The last shaft in a robot arm's drive runs down a slim neck to the reducer that turns the tool. Measure from the apex of its bevel gear.

- Gear: bore Ø12.03 from 14.6 to 25.5 mm, keyway 3 wide and 1.4 deep, then a 0.5 mm shim. It must come off by hand through an opening beside it, and be held against the shim without play.
- Bearing: 12 x 24 x 6, inner ring from 26 to 32 mm. Its outer ring floats, so the reducer alone locates the shaft lengthwise.
- Reducer input: bore Ø11.985, tight on the shaft, from 129 mm, at least 20 mm long, same keyway.
- The neck's bore is Ø24.
- Peak torque 1.1 N m, about 1,500 rpm.
- Yearly need: ten.

Nothing runs inside this shaft, so it is solid: 304 bar with its ends turned and ground. It is 140 mm long.

Between bearing and reducer it is Ø14, which gives both a shoulder, at 32 and 129 mm, and leaves 5 mm all round in the neck. The two ends are Ø12, each with a 3 x 8 key. Counted as Ø10.2 under a keyseat, the shaft sees 5 MPa of shear at peak torque. The teeth also push sideways with 72 N, 9 mm from the inner end of the gear's keyseat, which adds 6 MPa of bending. Together that counts as 11 MPa, which is little for 304.

The gear sits in a small corner with little room for a nut. The teeth push it away from the apex, onto its shim, with about 18 N, so it only needs holding against play. A groove 11.5 mm in diameter takes a circlip, with 3 mm left before the gear for a wave spring. Both come out through the side opening, and the gear follows by hand.

The reducer's end is pressed in over 20 mm, which fixes the shaft lengthwise.

CAD program (build123d, mm):

```python
"""Drive stub A6."""

import math
from collections import namedtuple
from build123d import *

JOURNAL_FIT = 0.01
SEAT_FIT = 0.01
SLIP, REAM_RUN = 0.03, 0.6  # a keyed gear on its journal, and a dowel in the piece that comes off; how far the drill goes past a reamer
LEAD, EDGE = 0.5, 1  # chamfers: lead-in, and the seams that show
PITCH = {3: 0.5, 4: 0.7, 5: 0.8, 6: 1, 8: 1.25, 12: 1.75, 16: 1.5, 18: 1, 20: 1, 28: 1, 38: 1, 48: 1}
Level = namedtuple("Level", "teeth journal key nut hub bearing bore outside width")  # key: its length; nut: its thickness; hub: from the apex to the bearing, or to the crown's flange
LEVELS = {
    1: Level(54, 60, 14, None, 77, None, None, None, None),
    2: Level(46, 50, 14, 5, 109, 6811, 55, 72, 9),
    3: Level(38, 40, 14, 5, 82, 6809, 45, 58, 7),
    4: Level(30, 30, 8, 5, 58, 6807, 35, 47, 7),
    5: Level(22, 20, 8, 4, 40, 6805, 25, 37, 7),
    6: Level(14, 12, 8, None, 26, 6901, 12, 24, 6),
}
MODULE = 2.5
DEDENDUM = 2.75
TOOTH_FACE = 6.5
HUB_WALL = 3
CUP_RELIEF = 0.5
GEAR_SEAT = 11.5
SHAFT_WALL = 3
SHAFT_STEP = 1
THREAD_RELIEF = (2, 0.7)
CROWN_PILOT, CROWN_FLANGE, CROWN_WEB, CROWN_CIRCLE, CROWN_SCREWS = 78, 108, 6, 96, 6
STUB_SEAT, GENERATOR_NOSES = 20, {1: 6, 2: 6, 3: 6, 4: 6, 5: 3, 6: 6}
SHIM = 0.5
NEST_SPRING = (12.5, 16.5, 3)
NEST_CLIP, NEST_GROOVE, NEST_CLIP_EDGE = 1, 11.5, 1.5  # DIN 471
Key = namedtuple("Key", "width length sunk way")  # DIN 6885 A; sunk in the shaft; way: the hub's keyway
GEAR_KEY = Key(3, 8, 1.8, 1.4)
Stack = namedtuple("Stack", "name start r1 seam r2 gap r3 face disc seat web")
STACKS = {
    1: Stack("Base", 102, 131, 164, 135, 200, 139, 216, 8, 132, 5),
    2: Stack("Shoulder", 128, 124, 182, 129, 218, 136, 236, 10, 150, 5),
    3: Stack("Elbow", 77, 95, 130, 103, 167, 103, 186, 11, 109, 5),
    4: Stack("Forearm", 94, 69, 136, 75, 146, 52, 157, 0, 110, 4),
    5: Stack("Wrist", 44, 70, 68, 74, 81, 80, 104, 8, 52, 4),
    6: Stack("Tool", 131, 53, 143, 53, 159, 55, 173, 8, 135, 4),
}
RING_WALL = 4
ROOT2 = math.sqrt(2)


def broken(corners):
    """An outline whose corners (a, b, size) are chamfered by that size."""
    points = []
    for before, corner, after in zip([corners[-1], *corners], corners, [*corners[1:], corners[0]]):
        if len(corner) == 2:
            points.append(corner)
            continue
        for other in (before, after):
            share = corner[2] / math.dist(corner[:2], other[:2])
            points.append(tuple(c + (o - c) * share for c, o in zip(corner[:2], other)))
    return points


def sketch_of(corners, plane=Plane.XZ):
    with BuildSketch(plane) as outline:
        Polygon(*broken(corners), align=None)
    return outline.sketch


def ring(inner, outer, low, high, edge=0):
    """The half section of a plain ring."""
    corners = [(inner, low), (outer, low), (outer, high), (inner, high)]
    return [(*c, edge) if edge and c[0] else c for c in corners]


def circle_of(diameter, count, start=0, step=None):
    angles = [math.radians(start + k * (step or 360 / count)) for k in range(count)]
    return [(diameter / 2 * math.cos(a), diameter / 2 * math.sin(a)) for a in angles]


def under(z):
    return Plane((0, 0, z), (1, 0, 0), (0, 0, -1))


Holes = namedtuple("Holes", "face at kind d depth head sunk", defaults=(0, 0))
Groove = namedtuple("Groove", "radius bottom middle wide")  # round the Z axis, in a face of that radius


def reamer_drill(d):
    return round(d - 0.22, 1)


def drilled_depth(holes):
    return holes.depth + 2.5 * PITCH[holes.d] if holes.kind == "tap" else holes.depth


def hole_section(holes):
    r, deep = holes.d / 2, -holes.depth
    if holes.kind == "tap":
        core, bottom = r - PITCH[holes.d] / 2, -drilled_depth(holes)
        return [(0, 0), (r, 0), (r, deep), (core, deep), (core, bottom), (0, bottom - core * math.tan(math.radians(20)))]
    if holes.kind == "ream blind":
        core = reamer_drill(holes.d) / 2
        return [(0, 0), (r, 0), (r, deep), (core, deep), (core, deep - REAM_RUN), (0, deep - REAM_RUN)]
    if holes.sunk:
        return [(0, 0), (holes.head / 2, 0), (holes.head / 2, -holes.sunk), (r, -holes.sunk), (r, deep), (0, deep)]
    if holes.head:
        return [(0, 0), (holes.head / 2, 0), (r, r - holes.head / 2), (r, deep), (0, deep)]
    return ring(0, r, deep, 0)


def drill(patterns):
    """Cuts the patterns into the part that is being built."""
    for holes in patterns:
        tool = revolve(sketch_of(hole_section(holes)), Axis.Z, mode=Mode.PRIVATE)
        add([holes.face.location * Pos(x, y) * tool for x, y in holes.at], mode=Mode.SUBTRACT)


def cut_grooves(grooves, spots=((0, 0),)):
    for groove in grooves:
        inner, outer = (groove.bottom, groove.radius + 1) if groove.bottom < groove.radius else (0, groove.bottom)
        tool = revolve(sketch_of(ring(inner, outer, groove.middle - groove.wide / 2, groove.middle + groove.wide / 2)), Axis.Z, mode=Mode.PRIVATE)
        add([Pos(x, y) * tool for x, y in spots], mode=Mode.SUBTRACT)


def pitch_radius(axis):
    return MODULE * LEVELS[axis].teeth / 2


def journal_size(d):
    """The middle of k5, which is half as tight on the smallest bearing."""
    return d + (JOURNAL_FIT if d > LEVELS[6].journal else JOURNAL_FIT / 2)


def bearing_seat(outside):
    return (outside + SEAT_FIT) / 2


def tail_end(axis):
    return LEVELS[axis].hub + LEVELS[axis].width


def bearing_stop(axis):
    """Where a bearing's outer ring is backed, through its shim; A6's shim lies on the gear's side."""
    return tail_end(axis) + (SHIM if axis < 6 else 0)


def cup_floor(axis):
    return bearing_stop(axis + 1) + LEVELS[axis].nut


def nut_thread(axis):
    return LEVELS[axis].journal - 2 * SHAFT_STEP


def gear_bore(axis):
    """Each gear slips on by hand, except A6's pinion, which is pressed on its input shaft; the smallest shares its bearing's journal."""
    return {1: CROWN_PILOT, 6: LEVELS[6].journal + SLIP}.get(axis, LEVELS[axis].journal)


def gear_key(axis):
    return GEAR_KEY._replace(length=LEVELS[axis].key)


def gear_toe(axis):
    """The share of the cone that lies within the teeth's inner ends, and how far the gear's front is from the apex."""
    r = pitch_radius(axis)
    toe = 1 - TOOTH_FACE / (r * ROOT2)
    return toe, (r + (DEDENDUM + LEAD) / ROOT2) * toe


def cup_outline(axis, front):
    """From the seat's far end to the mouth: the next smaller gear's bearing slides in here."""
    inner = LEVELS[axis + 1]
    seat, lead = bearing_seat(inner.outside), inner.hub - EDGE
    return [(seat, lead), (seat + CUP_RELIEF, lead - CUP_RELIEF), (seat + CUP_RELIEF, front, LEAD)] if lead - front > 2 else [(seat, front, LEAD)]


def crown_screws():
    return circle_of(CROWN_CIRCLE, CROWN_SCREWS)


Seat = namedtuple("Seat", "key journal z")  # a keyseat on the shaft's +X side


def gear_seat(axis):
    middle = LEVELS[6].hub - GEAR_SEAT / 2 if axis == 6 else (cup_floor(axis) + THREAD_RELIEF[0] + tail_end(axis)) / 2
    return Seat(gear_key(axis), LEVELS[axis].journal, middle)


def shaft_bore(axis):
    return LEVELS[axis].journal / 2 - SHAFT_WALL if axis + 1 in LEVELS else 0


def shaft_start(axis):
    return bearing_stop(axis + 1) + LEAD


def nut_end(axis, shoulder, bore):
    """A shaft from its end to that shoulder: the ring nut's thread, and the gear's journal."""
    start, step, thread, journal = shaft_start(axis), cup_floor(axis) + THREAD_RELIEF[0], nut_thread(axis) / 2, (gear_bore(axis) - SLIP) / 2
    return [(bore, start), (thread, start, THREAD_RELIEF[1]), (thread, step), (journal, step, 0.3), (journal, shoulder), (LEVELS[axis].journal / 2 + SHAFT_STEP, shoulder)]


def thread_relief(axis):
    wide, deep = THREAD_RELIEF
    return Groove(nut_thread(axis) / 2, nut_thread(axis) / 2 - deep, cup_floor(axis) + wide / 2, wide)


def crown_spigot_from():
    return LEVELS[1].hub - CROWN_WEB


def crown_flange(face):
    """From the spigot's end to the back of the flange that A1's crown is screwed to."""
    spigot = (CROWN_PILOT - SLIP) / 2
    return [(spigot, crown_spigot_from(), LEAD), (spigot, face), (CROWN_FLANGE / 2, face, LEAD), (CROWN_FLANGE / 2, face + CROWN_WEB, LEAD)]


def crown_threads(face):
    return Holes(under(face), crown_screws(), "tap through", 5, CROWN_WEB)


def clip_at(sprung):
    """Where a circlip begins on an A6 shaft: it bears on the gear, or on the spring before it."""
    return gear_toe(6)[1] - NEST_CLIP - (NEST_SPRING[2] if sprung else 0)


def clip_groove(clip, away):
    """For the circlip whose outer face is there; its play is on the gear's side."""
    return Groove(LEVELS[6].journal / 2, NEST_GROOVE / 2, clip + away * (NEST_CLIP + 0.1) / 2, NEST_CLIP + 0.1)


def drive_stub(axis):
    """The outermost shaft of a nest, from its gear into the wave generator. A1's is a bell round A2's gear; the tool's is long, and has a bearing and a circlip."""
    level, nose, bore = LEVELS[axis], STACKS[axis].seat - GENERATOR_NOSES[axis], shaft_bore(axis)
    journal, body = journal_size(level.journal) / 2, level.journal / 2 + SHAFT_STEP
    end, seat = [(body, nose), (journal, nose), (journal, nose + STUB_SEAT, LEAD), (bore, nose + STUB_SEAT)], Seat(gear_key(axis), level.journal, nose + STUB_SEAT / 2)
    if axis == 1:
        floor, bell = bearing_stop(2), LEVELS[2].outside / 2 + HUB_WALL
        outside = [*crown_flange(level.hub), (bell, level.hub + CROWN_WEB, EDGE), (bell, floor + RING_WALL, EDGE), (body, floor + RING_WALL, EDGE)]
        return [*outside, *end, (bore, floor), (bearing_seat(LEVELS[2].outside), floor), *cup_outline(1, crown_spigot_from())], [seat], [], [crown_threads(level.hub)]
    if axis == 6:
        start = clip_at(True) - NEST_CLIP_EDGE
        return [(0, start), (journal, start, LEAD), (journal, tail_end(6)), (body, tail_end(6)), *end], [gear_seat(6), seat], [clip_groove(clip_at(True), 1)], []
    return nut_end(axis, tail_end(axis) + SHIM, bore) + end, [gear_seat(axis), seat], [thread_relief(axis)], []


def keyseat_plane(seat):
    return Plane((seat.journal / 2 - seat.key.sunk, 0, seat.z), (0, 0, 1), (1, 0, 0))


def keyed_shaft(outline, seats, grooves, patterns):
    with BuildPart() as shaft:
        revolve(sketch_of(outline), Axis.Z)
        cut_grooves(grooves)
        drill(patterns)
        for seat in seats:
            with BuildSketch(keyseat_plane(seat)):
                SlotOverall(seat.key.length, seat.key.width)
            extrude(amount=seat.key.width, mode=Mode.SUBTRACT)
    return shaft.part


result = keyed_shaft(*drive_stub(6))
```
